A coreless motor in a small flyer, shaft down, drives an acetal wheel through this gear at up to 32,000 rpm and 0.75 mN m, with 2.4 mN m if stalled. The motor's shaft is 1 mm thick and ends 4.5 mm below its front face; the wheel has 64 teeth of module 0.3 and 20°, a profile shift of -0.35 and a 19.77 mm tip circle, runs on 11.27 mm centres that damp can spread by 0.1 mm, and has its teeth 1.6 to 3.6 mm below that face. The reduction is to be about 5.8, the gear must pass a 5 mm hole with the motor, and the wheel is later pushed into mesh from the shaft's free end; 400,000 a year, running dry and open.

A reduction of 5.8 from 64 teeth means 11 teeth. So few would be undercut at standard proportions, so I shift the profile by +0.35 module, which matches the wheel's -0.35. The tip circle comes to 4.11 mm and passes the 5 mm hole.

The wheel's long tips need room, so the roots are 0.3 module deeper than usual; 0.14 mm of clearance remains at nominal centres. Moulded acetal runs dry, but against a wheel that is acetal too it wears faster than against nylon, and the teeth pass at up to 5.5 m/s. The pair needs a wear test at full speed; if it wears too fast, this gear is to be moulded in a PTFE-filled acetal. Stall puts 2.4 / 1.65 = 1.5 N on a tooth.

The gear is 3.5 mm long and ends flush with the shaft, so it covers the wheel's whole face and grips the shaft over about 3.2 mm. The bore is 0.95 mm on the 1 mm shaft, with a coned mouth to start it. It's a heavy press for acetal and needs a creep test. At the free end the teeth draw in over 0.8 mm, which turns the arriving wheel into mesh.

The model, in build123d:

```python
"""Pinion. Pressed on the motor's shaft over its whole bore, nose down; z = 0 is the shaft's free end, 4.5 mm below the motor's front face."""

import math
from build123d import *

LEAD_IN = 0.3
MODULE, PRESSURE_ANGLE = 0.3, 20
PINION_TEETH = 11
SHIFT, DEDENDUM = 0.35, 1.4  # in modules
TIP_EXTENSION = 0.3  # in modules: the wheel's tips are longer and the pinion's roots deeper, so that the teeth still overlap when damp has spread the centres
PINION_THINNING = 0.02
TOOTH_NOSE = 0.45
PINION_NOSE = 0.8
PINION_FACE, PINION_BORE = 3.5, 0.95
MOTOR_SHAFT_D = 1
HIGH = (Align.CENTER, Align.CENTER, Align.MAX)


def level(z):
    return Plane.XY.offset(z)


def gear_outline(teeth, shift, addendum, dedendum, thinning, nose=0):
    """Involute teeth with round roots, the first on +x; at their leading end they are drawn in by nose, and so turn the other wheel into mesh."""
    pressure = math.radians(PRESSURE_ANGLE)
    pitch = MODULE * teeth / 2
    base, tip, root = pitch * math.cos(pressure), pitch + MODULE * (addendum + shift), pitch - MODULE * (dedendum - shift)
    thickness = MODULE * (math.pi / 2 + 2 * shift * math.tan(pressure)) - thinning
    start = max(base, root + MODULE / 4)

    def flank(radius, side, tooth):
        roll = math.acos(min(base / radius, 1))
        half = thickness / (2 * pitch) + math.tan(pressure) - pressure - math.tan(roll) + roll
        angle = 2 * math.pi * tooth / teeth + side * half
        drawn_in = radius * (1 - nose / tip)
        return drawn_in * math.cos(angle), drawn_in * math.sin(angle)

    edges = []
    for tooth in range(teeth):
        for side in (-1, 1):
            edges.append(Edge.make_three_point_arc(*(flank(r, side, tooth) for r in (start, (start + tip) / 2, tip))))
        edges.append(Edge.make_line(flank(tip, -1, tooth), flank(tip, 1, tooth)))
        edges.append(Edge.make_three_point_arc(flank(start, 1, tooth), flank(root, 0, tooth + 0.5), flank(start, -1, tooth + 1)))
    return Face(Wire(edges))


teeth = (PINION_TEETH, SHIFT, 1, DEDENDUM + TIP_EXTENSION, PINION_THINNING)
with BuildPart() as pinion:
    extrude(level(PINION_NOSE) * gear_outline(*teeth), PINION_FACE - PINION_NOSE, dir=(0, 0, 1))
    loft([gear_outline(*teeth, TOOTH_NOSE), level(PINION_NOSE) * gear_outline(*teeth)], ruled=True)
    Hole(PINION_BORE / 2)
    with Locations((0, 0, PINION_FACE)):
        Cone((MOTOR_SHAFT_D - LEAD_IN) / 2, (MOTOR_SHAFT_D + LEAD_IN) / 2, 2 * LEAD_IN, align=HIGH, mode=Mode.SUBTRACT)

result = pinion.part
```
